In a 690 V hand-operated switch, each of the four poles breaks its arc in a moulded chamber of its own, and an electrician looks through a window in the chamber's front wall to see whether the blades are open. This part closes that window from inside: the opening is 33 mm wide and 23 mm high, the flat inner face round it is free for 3.5 mm on every side, and the blades swing to about 5.7 mm behind that face. Hot arc gas pushes on it from the chamber side only, the panel sees -25 to 70 °C, and 80,000 are needed a year.

The gas pushes outward, so a pane larger than the opening and laid in from behind is pressed onto its seat instead of being blown off it. At 39.4 x 29.4 mm it laps the opening by 3.2 mm all round and leaves 0.3 mm to the end of the free face. The gas presses only while an arc burns, so a bead of silicone all round the lap glues the pane to the wall; without it the pane would drop among the blades. It is 2 mm thick, which keeps it about 3.7 mm clear of the swinging blades.

Polycarbonate is transparent, insulating and tough, stands 70 °C, and comes in a flame-retardant V0 grade.

The part is a flat plate without ribs or holes, so a mould would add nothing. It is cut from finished sheet on a steel-rule die, which leaves the clear faces as they are. The corners have a 2 mm radius because the rule has to be bent round them.

The part in FreeCAD (millimetres):

```python
"""Pane. Closes one sight window from inside, so that arc pressure seats it."""

import FreeCAD as App
import Part
from FreeCAD import Vector

WINDOW_W, WINDOW_Y, PANE_LAP, PANE_T = 33, (32.5, 55.5), 3.2, 2

width = WINDOW_W + 2 * PANE_LAP
y0, y1 = WINDOW_Y[0] - PANE_LAP, WINDOW_Y[1] + PANE_LAP

pane = Part.makeBox(width, y1 - y0, PANE_T, Vector(-width / 2, y0, 0))
upright = [e for e in pane.Edges if e.BoundBox.ZLength > PANE_T / 2]
pane = pane.makeFillet(2, upright)

result = pane
Part.show(result)
```
